An ultrasonic distance sensor has to look straight ahead from the front of a small walking robot, between two body plates 40 mm apart whose front edges are in line. Take the middle of the upper plate's front edge, on its underside, as datum. Two M3 screws come down through that plate 8 mm behind the edge and 9 mm to either side. Midway between them the plate has a 6.8 mm hole, which is to stay open. The sensor's centre lies 24 mm below the datum. Its two 17 mm eyes are 25 mm apart and point forward, its M2 threads lie at ±19.5 mm across and ±8.5 mm up and down, and a row of pins stands out 9.5 mm above its centre. It weighs about 13 g, and the robot may bump it into furniture with some 10 N. Use is indoors, and 600 are needed a year.

The sensor needs an upright face and the plate offers a level one, so the part is an angle with a single fold. It is laser-cut from 1.52 mm 5052-H32.

The face is 40 mm high and covers the gap between the plates; at 47 mm wide it leaves 2.8 mm of metal outside the sensor's screw holes. The eyes pass through 17.4 mm holes, 0.2 mm clear all round, and a 9 × 4 mm window frees the pins.

The foot lies under the upper plate and takes clinch nuts in 4.2 mm holes, so the screws go in from above and nobody has to hold a nut inside the body. A 10 N bump 24 mm below the fold bends the foot with 240 N mm. Across the nut holes and the hole between them 31.8 mm of width remains, and the stress is 240/(31.8 × 1.52²/6) = 20 MPa. The lower corners are rounded to 2 mm.

CAD program (FreeCAD, mm):

```python
"""Sonar bracket. The front is -y and z points up; the brief's datum lies at (0, -111.5, 20)."""

import math
import FreeCAD as App
import Part
from FreeCAD import Vector

THIN = 1.52
M2_HOLE = 2.4
CLINCH_HOLE = 4.2
CASE_H = 40
CASE = CASE_H / 2
BODY_FRONT = 111.5
FRONT_HOLE = 6.8
SONAR_W = 47
SONAR_Z = -4
SONAR_EYE_D = 17
SONAR_EYE_PITCH = 25
SONAR_HOLES = [(x, z) for x in (-19.5, 19.5) for z in (-8.5, 8.5)]
SONAR_SCREWS = [(x, -103.5) for x in (-9, 9)]


def folded(end, front, top, bottom, t):
    """The section of a folded strip: its outer faces lie at front and top, and the inner bend radius is t."""
    x = -SONAR_W / 2
    y, z = front + 2 * t, top - 2 * t  # centre of the bend
    c = math.sqrt(0.5)
    outer = Part.Arc(Vector(x, y, top), Vector(x, y - 2 * t * c, z + 2 * t * c), Vector(x, front, z))
    inner = Part.Arc(Vector(x, front + t, z), Vector(x, y - t * c, z + t * c), Vector(x, y, top - t))
    return Part.Face(Part.Wire([
        Part.LineSegment(Vector(x, end, top), Vector(x, y, top)).toShape(),
        outer.toShape(),
        Part.LineSegment(Vector(x, front, z), Vector(x, front, bottom)).toShape(),
        Part.LineSegment(Vector(x, front, bottom), Vector(x, front + t, bottom)).toShape(),
        Part.LineSegment(Vector(x, front + t, bottom), Vector(x, front + t, z)).toShape(),
        inner.toShape(),
        Part.LineSegment(Vector(x, y, top - t), Vector(x, end, top - t)).toShape(),
        Part.LineSegment(Vector(x, end, top - t), Vector(x, end, top)).toShape(),
    ]))


front = -BODY_FRONT - THIN
bracket = folded(SONAR_SCREWS[0][1] + 6, front, CASE, -CASE, THIN).extrude(Vector(SONAR_W, 0, 0))
corners = [e for e in bracket.Edges
           if abs(e.CenterOfMass.z + CASE) < 1e-3 and abs(e.Length - THIN) < 1e-3]
bracket = bracket.makeFillet(2, corners)

# window over the pins of the sonar's socket
window = Part.makeBox(9, THIN, 4, Vector(-9 / 2, front, SONAR_Z + 9.5 - 4 / 2))
window = window.makeFillet(1, [e for e in window.Edges if e.BoundBox.YLength > THIN / 2])

cuts = [window]
for x in (-SONAR_EYE_PITCH / 2, SONAR_EYE_PITCH / 2):
    cuts.append(Part.makeCylinder(SONAR_EYE_D / 2 + 0.2, THIN, Vector(x, front, SONAR_Z), Vector(0, 1, 0)))
for x, z in SONAR_HOLES:
    cuts.append(Part.makeCylinder(M2_HOLE / 2, THIN, Vector(x, front, SONAR_Z + z), Vector(0, 1, 0)))
for x, y in SONAR_SCREWS:
    cuts.append(Part.makeCylinder(CLINCH_HOLE / 2, THIN, Vector(x, y, CASE - THIN)))
cuts.append(Part.makeCylinder(FRONT_HOLE / 2, THIN, Vector(0, SONAR_SCREWS[0][1], CASE - THIN)))

result = bracket.cut(cuts)
Part.show(result)
```
